This panel closes the front of a laboratory machine's cabinet, 570 wide, from the deck at z 32 to the roof at z 495 (x from the middle, z from the bench), where a roof band with R24 outer corners joins its rear edge. Two carriage fingers cross it at z 437 to 450 and 384 to 403, and their edges sweep from x -160 to 276; a finger's gap of 25 mm must remain at the left end of travel, and the panel must slide off to the left with the carriage in place. A bar 12 high and 4.76 thick is joined behind it at z 412.5 to 424.5, a standoff with an M4 thread stands at x 273, z 418, a moving plate, whose left edge runs to x -260, passes 10 mm behind the panel's front face, and a hand may lean on it with 20 N; 300 are needed a year.

To slide off past the fingers, the panel needs slots that are open at one side. Both run out through the right edge. They are 18 and 23.5 high, which leaves 2 to 2.5 mm above and below each finger, and they start at x -187, 27 mm beyond the fingers' last position.

That gap holds for the carriage fingers only. The moving plate's left edge runs 73 mm past the slots' left ends, 8.1 mm behind the panel, and can shear a fingertip that is put through a slot. Slots that end 25 mm beyond the plate would reach x -285, the panel's own edge, so longer slots are no way out. Lower slots are none either: they must pass carriage fingers 13 and 19 high, and so let a fingertip in. No shape of this panel cures that, so the choice is put to the lead engineer, and the panel isn't to be made before it is settled. One way is a closed screen round the deck and the slots' open right ends, with an interlock that stops the carriage when the screen is opened; it has to stand clear of all that moves, which makes the machine larger. The other is to stop the plate's left edge at x -162, 25 mm short of the slots' ends, which gives up 98 mm of the sweep that the brief asks for. The screen is the better one, as it keeps the whole sweep.

The panel is laser-cut from 1.9 mm 5052, a sheet that welds well to band and bar, and powder-coated black after welding. At 300 a year this needs no tool.

The open slots leave a strip 29 high that is free for 460 mm up to the standoff. Alone, even with both ends fixed, it would bend 20 x 460³ / (192 x 70,000 x 16.6) = 8.7 mm under a hand, and the moving plate is only 8.1 mm behind it. So the strip relies on the bar, and a single 4.5 mm hole at x 273, z 418 ties its free end to the standoff.

The model, in FreeCAD:

```python
"""Front panel."""

import FreeCAD as App
import Part
from FreeCAD import Vector

REAR = Vector(0, 1, 0)
PANEL_T = 1.9
# The origin is on the bench, under the middle of the deck's front edge
HALF_W = 285
DECK_Z1 = 32
FACE_Y = 322
RIM_Y = 336
CABINET_TOP = 495
CABINET_R = 24
FACE_SLOTS_X, FACE_SLOTS_Z = -187, [(434.5, 452.5), (382, 405.5)]
STIFFENER_T = 4.76
STRIP_STAY_X = 273
X_AXIS_Z = 418
CLEARANCE = {3: 3.4, 4: 4.5, 5: 5.5, 6: 6.6}
STRIP_SCREW_D = 4
STRIP_SCREW_GRIP = PANEL_T + STIFFENER_T
STRIP_SCREW_SEAT = Vector(STRIP_STAY_X, FACE_Y, X_AXIS_Z)


def edges_along_y(box):
    return [e for e in box.Edges if e.BoundBox.YLength > 1]


panel = Part.makeBox(2 * HALF_W, PANEL_T, CABINET_TOP - DECK_Z1, Vector(-HALF_W, FACE_Y, DECK_Z1))
top_corners = [e for e in edges_along_y(panel) if e.CenterOfMass.z > CABINET_TOP - 1]
panel = panel.makeFillet(CABINET_R, top_corners)

for z0, z1 in FACE_SLOTS_Z:
    slot = Part.makeBox(HALF_W + 10 - FACE_SLOTS_X, RIM_Y - FACE_Y, z1 - z0, Vector(FACE_SLOTS_X, FACE_Y, z0))
    panel = panel.cut(slot.makeFillet(2, edges_along_y(slot)))

panel = panel.cut(Part.makeCylinder(CLEARANCE[STRIP_SCREW_D] / 2, STRIP_SCREW_GRIP, STRIP_SCREW_SEAT, REAR))

result = panel
Part.show(result)
```
